Please design the seal between the battery box and its cover on a bath toy. The box ends in a flat, downward rim: 37.6 × 55.2 mm outside, 34.6 × 52.2 mm inside, with outer corners of about 2.5 mm. The cover is a shallow tray, 38.7 × 56.7 mm inside with 2.4 mm corners, centred on the rim. With the cover screwed home, the tray's floor lies 2.0 mm below the rim. Two M2.5 screws, 70 mm apart on the long centre line, close it.

Cell-support ribs on the tray's floor fill the middle 29.2 mm of its width. The cells' contacts end 3.2 mm above the floor, just inside the rim's short sides.

Expect soapy water at 40 °C, shallow immersion and many cell changes. The seal must stay with the cover when that comes off. We need 100,000 a year.

The rim is a narrow edge and the cover has only two screws, so the seal must give way easily and still follow a cover that bows between them. A solid rubber ring would push back too hard. I choose closed-cell foam, which takes up no water, with an adhesive back that holds it in the tray.

It is 3 mm thick. In the 2 mm gap the rim sinks in by 1 mm, a third of the thickness. Uncompressed, it still ends 0.2 mm under the contacts.

The frame measures 38.2 × 56.2 mm outside, so it drops into the tray with about 0.25 mm to spare all round and needs no other locating. A width of 3 mm covers the rim's 1.5 mm edge on both sides and stays 1.5 mm clear of the ribs. Outer corners of 2.4 mm match the tray. The shape is flat with one opening, so a steel-rule die cuts it in one stroke.

The part in FreeCAD (millimetres):

```python
"""Gasket."""

import FreeCAD as App
import Part
from FreeCAD import Vector

COVER_HALF_W = 21
COVER_HALF_L = 30
COVER_WALL = 1.6
GASKET_T, GASKET_W, GASKET_R = 3, 3, (2.4, 1)  # closed-cell foam, squeezed by a third
GASKET_HALF = (COVER_HALF_W - COVER_WALL - 0.3, COVER_HALF_L - COVER_WALL - 0.3)


def rounded_block(half_w, half_l, height, radius):
    block = Part.makeBox(2 * half_w, 2 * half_l, height, Vector(-half_w, -half_l, 0))
    uprights = [e for e in block.Edges if e.BoundBox.ZLength > height / 2]
    return block.makeFillet(radius, uprights)


outer = rounded_block(GASKET_HALF[0], GASKET_HALF[1], GASKET_T, GASKET_R[0])
inner = rounded_block(GASKET_HALF[0] - GASKET_W, GASKET_HALF[1] - GASKET_W, GASKET_T, GASKET_R[1])
gasket = outer.cut(inner)

result = gasket
Part.show(result)
```
